Four AAA cells lie side by side in a toy's battery bay, 11 mm apart, and this plate joins the plus of one to the minus of the next. Taking the bay's floor as datum, the cells' axes are 5.4 mm up and the bay is 11 mm deep; a 0.7 mm radius fills the corner between floor and end wall. Under each cell the 1.6 mm floor has a slot 3.55 × 0.5 mm against that wall. The nearest other contact begins 12 mm from the middle between the two cells. A coil spring, 6.5 mm across, is soldered on for the minus end, and each cell presses with about 4 N. The current is 1 A, with 2.7 A for a moment at starting. Yearly need: 300,000.

At 300,000 a year this should be a flat blank that needs only plating after the die. I use 0.5 mm spring steel, nickel-plated so that it takes solder and makes clean contact. The end wall backs it, so it needs no bends.

The plate is 20 mm wide, which reaches the terminals of both cells and leaves 2 mm to the next contact. Its top is 9.5 mm above the floor, inside the 11 mm bay. Its lower edge stands 0.7 mm up, on the corner's radius, so it still lies flat on the wall.

Two tangs go through the floor's slots. Each is 3.5 mm wide, with barbs 4.1 mm across that plough through the 3.55 mm slot and bite 0.2 mm behind the floor. The tips narrow to 2.9 mm to find the slots. No screw or glue is needed.

The part in CadQuery (millimetres):

```python
"""Bridge contact."""

import cadquery as cq

THIN = 1.6
CORNER = 0.7
CELL_PITCH = 11
CONTACT_THICK, CONTACT_WIDTH, CONTACT_HIGH, TANG, BARB = 0.5, 9, 9.5, (3.5, 5.5), 0.3

# A contact plate that stands on the round at the foot of the bay's wall, with a barbed tang through the floor under each cell; y is up from the floor.
places = (-CELL_PITCH / 2, CELL_PITCH / 2)
left, right, half, under = places[0] - CONTACT_WIDTH / 2, places[-1] + CONTACT_WIDTH / 2, TANG[0] / 2, -THIN - 0.2
tip = -(TANG[1] - 1.5)

plate = (
    cq.Workplane("XY")
    .moveTo((left + right) / 2, (CORNER + CONTACT_HIGH) / 2)
    .rect(right - left, CONTACT_HIGH - CORNER)
    .extrude(CONTACT_THICK)
    .edges("|Z and >Y")
    .fillet(1.5)
    .edges("|Z and <Y")
    .fillet(0.5)
)

flank = [(half, CORNER), (half, under), (half + BARB, under), (half - BARB, tip)]
tang = (
    cq.Workplane("XY")
    .polyline([(-x, y) for x, y in flank] + flank[::-1])
    .close()
    .extrude(CONTACT_THICK)
    .edges("|Z and <Y")
    .fillet(0.6)
    .edges("|Z")
    .edges(cq.selectors.BoxSelector((-half - 0.1, under - 0.1, 0), (half + 0.1, under + 0.1, CONTACT_THICK)))
    .fillet(0.1)
)

body = plate
for x in places:
    body = body.union(tang.translate((x, 0, 0)))

# the corners between the tangs and the plate
result = (
    body.edges("|Z")
    .edges(cq.selectors.BoxSelector((left + 1, CORNER - 0.1, 0), (right - 1, CORNER + 0.1, CONTACT_THICK)))
    .fillet(0.3)
)
```
